Each of a gondola's two 30 kg batteries stands on the deck in an insulated box. Design the lower part, without the lid. The datum is the middle of its underside, with y to the rear.

- The foam lining is 396 x 218 mm outside and reaches 280 mm up.
- Two M8 hold-down rods pass through the floor at x -160 and 160 into the deck.
- Battery leads leave at the front, at x -120 and 120, 262 mm up; a heater lead leaves at the rear, x 0, 27 mm up. Each has a grommet for a 25 mm hole.
- The lid is 399 x 222 mm inside, and the underside of its top is 305 mm up. Its skirts reach down to 118 mm at the ends and rear, but only to 284 mm at the front. M4 screws enter through the end skirts at y -55 and 55, 128.5 mm up.
- The lid must come off with all leads in place.
- Rain; 10 g downward. 8 a year.

The lid has to lift away from the leads, so the leads must pass through a wall that stays. That makes the front wall tall: 300.5 mm, with both 25 mm lead holes in it, below the lid's short front skirt. The other walls can be low, since the lid's skirts cover them: 137 mm at the ends and 140 at the rear, which still overlaps the skirts by about 20 mm.

The battery's 2.9 kN goes straight down through the floor into the deck, and the rods hold it, so the sheet only has to contain the lining. One blank of 1.5 mm 5052 does that, 399 x 221 mm outside, laser-cut and folded. The tall wall is folded last.

The end walls have 5.4 mm holes for M4 clinch nuts, because 1.5 mm is too thin to tap. The floor has two 9 mm holes for the rods.

The model, in CadQuery:

```python
"""Battery box."""

import cadquery as cq

CLEAR = {2.5: 2.9, 3: 3.4, 4: 4.5, 5: 5.5, 6: 6.6, 8: 9, 10: 11}
CLINCH = {4: (5.4, 7.9), 5: (6.4, 8.7)}  # self-clinching nuts: hole, body
BOX_T = 1.5
LID_SCREW = 13
BOX_WAY = 25
BATTERY = (306, 168, 220)
BATTERY_ROOM = (346, BATTERY[1], 32)  # inside the lining, and over the battery
PAD_T = 25
HEATER = (300, BATTERY[1], 1.5)
BATTERY_Z = BOX_T + PAD_T + HEATER[2]
LINING_TOP = BATTERY_Z + BATTERY[2] + BATTERY_ROOM[2]
BATTERY_BOX = (BATTERY_ROOM[0] + 2 * (PAD_T + BOX_T), BATTERY_ROOM[1] + 2 * (PAD_T + BOX_T), 140)
BATTERY_TOP = LINING_TOP + PAD_T + BOX_T
BATTERY_WAY_Z, HEATER_WAY_Z = BATTERY_Z + BATTERY[2] + 14, BATTERY_Z - HEATER[2] / 2
BATTERY_BOLTS = 160
TERMINAL_AT = (120, -55)


def bend_r(t):
    """The inside radius that 5052-H32 takes."""
    return t if t < 3 else 1.5 * t


def folded(plane, half, near, high, t, run):
    """A sheet on z = 0 with both edges folded up, near and high tall, that runs both ways from plane."""
    r = bend_r(t)
    corner = t + r
    return (
        cq.Workplane(plane)
        .moveTo(-half, near)
        .lineTo(-half, corner)
        .tangentArcPoint((corner, -corner))
        .lineTo(half - corner, 0)
        .tangentArcPoint((corner, corner))
        .lineTo(half, high)
        .lineTo(half - t, high)
        .lineTo(half - t, corner)
        .tangentArcPoint((-r, -r))
        .lineTo(-half + corner, t)
        .tangentArcPoint((-r, r))
        .lineTo(-half + t, near)
        .close()
        .extrude(run, both=True)
    )


def tray(w, h, t, x_high, y_high, front_high):
    """A sheet on z = 0, w by h outside, with its edges at +-x and +-y folded up; the one at -y has a height of its own."""
    corner = t + bend_r(t)
    sides = folded("XZ", w / 2, x_high, x_high, t, h / 2 - corner)
    ends = folded("YZ", h / 2, front_high, y_high, t, w / 2 - corner)
    return sides.union(ends)


def box(size, x_high, y_high, front_high):
    """A folded box, open at the top, with the holes for its lid's nuts."""
    w, h, high = size
    lid_screws = [(y, high + BOX_T - LID_SCREW) for y in (-h / 4, h / 4)]
    nut_holes = cq.Workplane("YZ").pushPoints(lid_screws).circle(CLINCH[4][0] / 2).extrude(w, both=True)
    return tray(w, h, BOX_T, x_high, y_high, front_high).cut(nut_holes)


BATTERY_WAYS = [(way * TERMINAL_AT[0], BATTERY_WAY_Z) for way in (-1, 1)]
HEATER_WAY = (0, HEATER_WAY_Z)
ROD_SPOTS = [(way * BATTERY_BOLTS, 0) for way in (-1, 1)]


def make_battery_box():
    """The tall front wall carries the leads, so that the lid lifts off without them."""
    half = BATTERY_BOX[1] / 2
    rod_holes = cq.Workplane("XY").pushPoints(ROD_SPOTS).circle(CLEAR[8] / 2).extrude(BOX_T)
    battery_ways = (
        cq.Workplane("XZ", origin=(0, -half, 0))
        .pushPoints(BATTERY_WAYS)
        .circle(BOX_WAY / 2)
        .extrude(-BOX_T)
    )
    heater_way = (
        cq.Workplane("XZ", origin=(0, half, 0))
        .pushPoints([HEATER_WAY])
        .circle(BOX_WAY / 2)
        .extrude(BOX_T)
    )
    return (
        box(BATTERY_BOX, BATTERY_BOX[2] - 2 * BOX_T, BATTERY_BOX[2], BATTERY_TOP - 4 * BOX_T)
        .cut(rod_holes)
        .cut(battery_ways)
        .cut(heater_way)
    )


result = make_battery_box()
```
